- Function: ties a brake disc to a motor shaft in rotation, but lets it float axially.
- Datum: a shoulder on the shaft; rearwards is positive.
- Shaft: 12 mm, key 4 × 4 × 10 centred at 6.5 mm and standing 1.5 mm proud; a circlip at 13 mm.
- Disc: 1.5 mm thick, 18 internal teeth of module 1.5, 20°, 25.3 mm across at the narrowest. It sits at 4.4 to 5.9 mm and moves up to 0.3 mm rearwards.
- The disc arrives from the rear, inside a closed brake, where nobody can see or guide it. The brake holds it still, and the shaft is turned until the teeth enter.
- From 11 mm on, the brake's magnet surrounds the hub with a 26 mm bore.
- Load: 4.3 N m, held at rest; dry, with some lining dust.
- One per motor, 5,000 motors a year.

The disc needs 18 outer teeth of module 1.5 to slide on, so the hub is turned from C45 bar, broached for the key and hobbed. Blackening protects it without filling the fits.

It is 13 mm long and fills the space between shoulder and circlip. The teeth are full for the first 7.5 mm, which covers the disc in both positions. Behind that the hub is a cone from 30 down to 19 mm. Its end enters the disc's 25.3 mm hole with about 3 mm to spare all round and centres the disc for the teeth. It cannot line them up: that takes the turning of the shaft. The cone also clears the magnet: where the 26 mm bore begins, the hub is 23 mm across.

The key carries 4,300 / 6 = 717 N on 6 × 1.5 mm of straight flank, which is 80 MPa. About 3.5 mm of steel remains between keyway and tooth roots, and 1.5 mm at the cone's thin end.

The part in CadQuery (millimetres):

```python
"""Brake hub."""

from math import acos, cos, degrees, pi, radians, sin, tan
import cadquery as cq

LEAD_IN = 0.5
HUB_SEAT_D = 12
HUB_KEY = (4, 4, 10, 2.5, 1.8)  # DIN 6885 A: width, height, length, depth in shaft and in hub
SPLINE_MODULE = 1.5
SPLINE_TEETH = 18
SPLINE_D = SPLINE_MODULE * (SPLINE_TEETH + 2)
HUB_L = 13
SPLINE_L = 7.5
HUB_END_D = 19


def polar(r, angle):
    return r * cos(radians(angle)), r * sin(radians(angle))


def half_section(points):
    """Points (radius, z) of a section that is revolved about Z."""
    return cq.Workplane("XZ").polyline(points).close()


def tooth_gap(module, teeth, shift=0, play=0):
    """One gap of a 20 degree involute wheel, on +X: its right flank from the root outward, as points."""
    pitch_r, angle = module * teeth / 2, radians(20)
    base_r, tip_r = pitch_r * cos(angle), pitch_r + module * (1.1 + shift)
    root_r = pitch_r - module * (1.25 - shift)
    half = (pi / 2 - 2 * shift * tan(angle) - play / module) / teeth - (tan(angle) - angle)
    start_r = max(base_r, root_r + 0.3 * module)
    radii = [start_r + (tip_r - start_r) * k / 5 for k in range(6)]
    flank = [polar(r, degrees(half + tan(acos(base_r / r)) - acos(base_r / r))) for r in radii]
    return [polar(root_r, degrees(half) * 0.7), *flank]


def gap_section(flank):
    """The gap between a flank and its mirror image."""
    other = [(x, -y) for x, y in flank]
    return (
        cq.Workplane("XY")
        .moveTo(*flank[1])
        .lineTo(*flank[0])
        .lineTo(*other[0])
        .lineTo(*other[1])
        .spline(other[2:], includeCurrent=True)
        .lineTo(1.1 * flank[-1][0], 0)
        .lineTo(*flank[-1])
        .spline(flank[-2:0:-1], includeCurrent=True)
        .close()
    )


def mouth(d, z, way=1, size=LEAD_IN):
    """The lead-in of a bore that goes from the face at z toward the rear (way 1) or the front (-1)."""
    return [(d / 2 + size, z), (d / 2, z + way * size)]


def nose(d, z, way=1, size=LEAD_IN):
    """The lead-in of a shaft that begins at z and goes toward the rear (way 1) or the front (-1)."""
    return [(d / 2 - size, z), (d / 2, z + way * size)]


def hub_keyway(key, d):
    height = d / 2 + key[4]
    return cq.Workplane("XY").center(0, height / 2).rect(key[0], height)


HUB_OUTSIDE = [(HUB_END_D / 2, HUB_L), (SPLINE_D / 2, SPLINE_L), *nose(SPLINE_D, 0)[::-1]]

gap = gap_section(tooth_gap(SPLINE_MODULE, SPLINE_TEETH)).extrude(HUB_L).val()
gaps = (
    cq.Workplane("XY")
    .polarArray(0, 0, 360, SPLINE_TEETH)
    .eachpoint(lambda loc: gap.moved(loc))
)

hub = (
    half_section([*HUB_OUTSIDE, *mouth(HUB_SEAT_D, 0), *mouth(HUB_SEAT_D, HUB_L, -1)[::-1]])
    .revolve(360, (0, 0, 0), (0, 1, 0))
    .cut(hub_keyway(HUB_KEY, HUB_SEAT_D).extrude(HUB_L))
    .cut(gaps)
)

result = hub
```
